- Lower half of a toy robot's forearm, which houses a dart launcher.
- Datum: the elbow's end face on the launcher's axis; s runs forward. The upper half meets it on the plane through the axis and brings screw bosses at s = 10 (10 mm to one side) and s = 35 (10 mm to both).
- Upper arm: neck of 12 mm radius at s = 0, with a flange of 13.7 mm radius inside the end wall. Muzzle: neck of 10.8 mm radius at s = 47.5, with a flange of 12.2 mm radius inside the end wall, and a 9.3 mm barrel behind it.
- Spring tube: 10.9 mm across at the back and 11.4 mm at the front, s = 5.6 to 25. Its 6 mm plunger leaves forward; the plunger's 8.2 mm flange must stop at s = 25.1.
- Trigger plate: s = 26.6 to 30, lower edge 6.5 mm below the axis, travel 2 mm down, on a spring 3.4 mm across and 8.5 mm long.
- Loads: 50 N on the trigger; 50 N backward on the tube, shared with the upper half; a 90 N pull on the muzzle or the dart, shared likewise.
- 200,000 a year.

Tube, plunger and muzzle lie on one axis in the parting plane, so this half is made as a tray: the parts are laid in from above and the upper half traps them. It is an ABS moulding with 1.3 mm walls, drawn straight down.

Cross ribs do the locating. One behind the tube takes the push of a dart pressed home. It is only 1.1 mm thick and 5.6 mm wide, so two gussets brace it; I estimate 25 MPa there, to be tested. A rib in front of the tube stops the plunger's flange and lets its 6 mm body through. Two more cradle tube and barrel.

A round cup holds the trigger's spring. Its rim stands 8.5 mm below the axis and stops the plate after 2 mm, so a hard thumb presses on the rim and not on the spring: 50 N on about 9 mm² is 6 MPa.

Half holes at both ends grip the necks, and the end walls hold their flanges against the 90 N pull. Along the axis, this half's 45 N on about 47 mm² at the muzzle is 1 MPa; a slanting pull also bends the elbow's end wall, which is to be tested. Three wells take the screws from below, where they don't show.

CAD program (FreeCAD, mm):

```python
"""Launcher lower."""

import math

import FreeCAD as App
import Part
from FreeCAD import Vector

ON = "on a curve"
LEFT, RIGHT = 1, -1
wall = 1.3
rib_wall = 0.95  # ribs and the tubes of screw wells, at their tips: as thin as fills, so that they leave the least mark on the glossy skin
rib_draft = 0.6
root_r = 0.3
crossing_r = 0.25
shortest_run = 13  # of a corner that is rounded
fit = 0.1  # a side, between pieces that stay put
play = 0.25  # between pieces that move
line_wide, line_deep = 0.7, 0.3  # panel lines
screw_hole = 2.6
boss_d, spigot_d, spigot_high = 4.6, 3.8, 1.0
well_d, screw_seat = 5.2, 2.6
elbow_neck_r = 12
end_dish, disc_s, disc_r = 3, 18.4, 6.2
launcher_profile = [(0, 15.3), (8, 17.6, ON), (18, 18.5, ON), (29, 17.7, ON), (35.5, 16.5), (37.5, 14.8), (46.5, 13.9), (47.5, 13.2)]
forearm_screws = [(35, -10), (35, 10), (10, 10)]
muzzle_neck_r = 10.8
barrel_d = 9.3
catch_s = 26.6
catch_thick = 3.4
catch_z = (-6.5, 8)
catch_travel = 2
catch_spring = dict(outer=3.4, fitted_length=8.5)
plunger_d = 6
tube_s = (5.6, 25)
tube_bore = 8.5
stop_half, gusset_s, gusset_slope = 2.8, 3.3, ((5, 5), (13, 17.5))  # the tube's stop: half width, and the back and the sloping edge of its two gussets

ALONG_Y = "xzy"
ALONG_Z = "xyz"
AXIS = Vector(0, 0, 0), Vector(1, 0, 0)
DOWN = Vector(0, 0, -1)


def slope(degrees):
    return math.tan(math.radians(degrees))


def spot(axes, *values):
    """The point whose coordinates are given in the order of axes, such as "zxy"."""
    return Vector(*(values[axes.index(a)] for a in "xyz"))


def polygon(points, axes, level):
    """A closed wire with straight sides through points (u, v) at a level."""
    return Part.makePolygon([spot(axes, u, v, level) for u, v in points + points[:1]])


def prism(points, axes, start, end):
    """An outline extruded from start to end along the third of axes."""
    return Part.Face(polygon(points, axes, start)).extrude(spot(axes, 0, 0, end - start))


def rect(u0, u1, v0, v1, grow=0.0):
    return [(u0 - grow, v0 - grow), (u1 + grow, v0 - grow), (u1 + grow, v1 + grow), (u0 - grow, v1 + grow)]


def spun(profile, origin, direction):
    """A profile of points (along, radius) revolved about an axis. A point marked ON lies on a curve between corners; the others are corners."""
    out = Vector(direction.z, 0, direction.x + direction.y)
    closed = [(profile[0][0], 0)] * bool(profile[0][1]) + list(profile) + [(profile[-1][0], 0)] * bool(profile[-1][1])
    edges, run = [], []
    for along, radius, *on in closed + closed[:1]:
        run.append(origin + direction * along + out * radius)
        if on or len(run) == 1:
            continue
        if len(run) == 2:
            edges.append(Part.LineSegment(*run).toShape())
        else:
            curve = Part.BSplineCurve()
            curve.interpolate(run)
            edges.append(curve.toShape())
        run = run[-1:]
    return Part.Face(Part.Wire(edges)).revolve(origin, direction, 360)


def post(at, start, end, d, draft=0.0):
    """A round upright post or hole at (x, y), d across at start; it narrows by the draft on the way."""
    high = abs(end - start)
    return spun([(0, d / 2), (high, d / 2 - high * slope(draft))], Vector(*at, start), Vector(0, 0, math.copysign(1, end - start)))


def inner_edges(shape):
    """The inside corners of a shape, each with its middle."""
    found = []
    for edge in shape.Edges:
        faces = shape.ancestorsOfType(edge, Part.Face)
        if len(faces) < 2:
            continue
        at = edge.valueAt((edge.FirstParameter + edge.LastParameter) / 2)
        one, two = (face.normalAt(*face.Surface.parameter(at)) for face in faces[:2])
        if math.degrees(one.getAngle(two)) > 30 and shape.isInside(at + (one - two) * 0.01, 1e-6, False):
            found.append((edge, at))
    return found


def long_runs(edges):
    """The edges that form runs of some length; the short ones, as round a spigot or in a pilot hole, stay square."""
    runs = []
    for edge in edges:
        met, apart = [edge], []
        for run in runs:
            if any(a.isSame(b) for other in run for a in other.Vertexes for b in edge.Vertexes):
                met += run
            else:
                apart.append(run)
        runs = apart + [met]
    return [edge for run in runs if sum(e.Length for e in run) > shortest_run for edge in run]


def join_rounded(piece, solids, radius=root_r):
    """The piece with ribs and bosses added, and their roots rounded."""
    piece = piece.fuse(solids)
    roots = [edge for edge, at in inner_edges(piece) if any(solid.distToShape(Part.Vertex(at))[0] < 0.01 for solid in solids)]
    return piece.makeFillet(radius, long_runs(roots))


def rib(u0, u1, v0, v1, tip, root):
    """A drafted rib that stands from its root on a wall to its tip."""
    foot = rect(u0, u1, v0, v1, abs(root - tip) * slope(rib_draft))
    return Part.makeLoft([polygon(rect(u0, u1, v0, v1), ALONG_Z, tip), polygon(foot, ALONG_Z, root)], True, True)


def thin(middle, thick=rib_wall):
    """The two faces of a rib."""
    return middle - thick / 2, middle + thick / 2


def well_tube(at):
    """The tube of a screw well, with the socket for a boss's spigot."""
    return post(at, 0, -36, well_d + 2 * rib_wall, -rib_draft).cut(post(at, 1, -spigot_high, spigot_d + 2 * fit))


def well(at):
    """The room for a screw and its driver."""
    return spun([(spigot_high - 0.3, screw_hole / 2), (screw_seat, screw_hole / 2), (screw_seat, well_d / 2), (40, well_d / 2 + 40 * slope(rib_draft))], Vector(*at, 0), DOWN)


def sunk(profile, under):
    """A forearm's profile a depth under its skin, with its two end walls, which are dished for the draft."""
    points = [(s, r - under * 1.03, *on) for s, r, *on in profile]
    (s0, r0), (s1, r1) = points[0], points[-1]
    back = [(s0 + under + (r - elbow_neck_r) * slope(end_dish), r) for r in (7, r0 + 0.3 * under)]
    front = [(s1 - under - (r - 9.5) * slope(end_dish), r) for r in (r1 + 0.4 * under, 6)]
    return [*back, *[p for p in points[1:-1] if p[0] < s1 - under - 0.7], *front]


def forearm_form(under):
    return spun(sunk(launcher_profile, under), *AXIS)


def launcher_ribs():
    """Stop and cradle of the launcher tube, the plunger's stop, and the barrel's cradle. Two gussets brace the tube's stop against a dart that is pushed home."""
    across = lambda s0, s1, half: rib(s0, s1, -half, half, 0, -24)
    seat = lambda s, r: spun([(s - 2, r), (s + 2, r)], *AXIS)
    (top_s, top_z), (toe_s, toe_z) = gusset_slope
    over_slope = prism([(top_s, 1), (top_s, -top_z), (toe_s, -toe_z), (toe_s + 1, -toe_z), (toe_s + 1, 1)], ALONG_Y, -9, 9)
    gussets = [rib(gusset_s, toe_s, *thin(way * stop_half), 0, -24).cut(over_slope) for way in (LEFT, RIGHT)]
    return [
        across(tube_s[0] - 1.25, tube_s[0] - 0.15, stop_half).fuse(gussets),
        across(*thin(16), 7.6).cut(seat(16, tube_bore / 2 + 1.5)),
        across(tube_s[1] + 0.1, catch_s - 0.35, 17.3).cut(seat(tube_s[1], plunger_d / 2 + play)),
        across(*thin(34), 8.6).cut([seat(34, barrel_d / 2 + 0.2)] + [post(at, -30, 30, boss_d - 0.4) for at in forearm_screws[:2]]),
    ]


def catch_guide():
    """The cup of the button's spring."""
    top, floor = catch_z[0] - catch_travel, catch_z[0] - catch_spring["fitted_length"]
    return post((catch_middle, 0), top, -22, 6.2, -rib_draft).cut(post((catch_middle, 0), floor, top + 1, catch_spring["outer"] + 0.2, -1))


catch_middle = catch_s + catch_thick / 2

r = max(p[1] for p in launcher_profile)
disc = [(r - 4, disc_r + 0.3), (r + 0.6, disc_r - 0.3), (r + 1, disc_r - 0.8), (r + 1.1, disc_r - 1.9), (r + 1.6, disc_r - 2.3), (r + 1.8, 2, ON), (r + 1.9, 0)]  # its middle is raised, so that it leaves the mould
strap = [(disc_s + 5, -3.2), (29, -3.2), (30.5, -1.8), (36, -1.8), (36, 1.8), (30.5, 1.8), (29, 3.2), (disc_s + 5, 3.2)]  # it runs forward from the outer disc

forearm = forearm_form(0)
forearm = forearm.fuse([spun(disc, Vector(disc_s, 0, 0), Vector(0, way, 0)) for way in (LEFT, RIGHT)])
forearm = forearm.fuse(prism(strap, ALONG_Y, -10, -22).common(forearm_form(-0.8)).Solids)

# a hatch is engraved underneath
hatch = prism(rect(20, 32, -6, 6), ALONG_Z, -10, -22).cut(prism(rect(20, 32, -6, 6, -line_wide), ALONG_Z, -9, -23))
forearm = forearm.cut(hatch.cut(forearm_form(line_deep)).Solids)

forearm = forearm.cut(forearm_form(wall))
forearm = forearm.cut(prism(rect(-250, 250, -250, 250), ALONG_Z, 0, 100))

core = forearm_form(wall / 2).fuse(prism(rect(-250, 250, -250, 250), ALONG_Z, -0.3, 99.7))
rooted = lambda *features: [solid for feature in features for part in feature.Solids for solid in part.common(core).Solids]

*front_screws, rear_screw = [well_tube(at) for at in forearm_screws]
*ribs, cradle = launcher_ribs()
forearm = join_rounded(forearm, rooted(*ribs, rear_screw))
forearm = join_rounded(forearm, rooted(*front_screws))
forearm = join_rounded(forearm, rooted(cradle), crossing_r)
forearm = forearm.fuse(rooted(catch_guide()))

# The half holes at elbow and wrist
elbow = spun([(-2, elbow_neck_r + fit), (3, elbow_neck_r + fit)], *AXIS)
muzzle = spun([(43.5, muzzle_neck_r + fit), (50, muzzle_neck_r + fit)], *AXIS)
forearm = forearm.cut([elbow, muzzle])
forearm = forearm.cut([well(at) for at in forearm_screws])

result = forearm
Part.show(result)
```
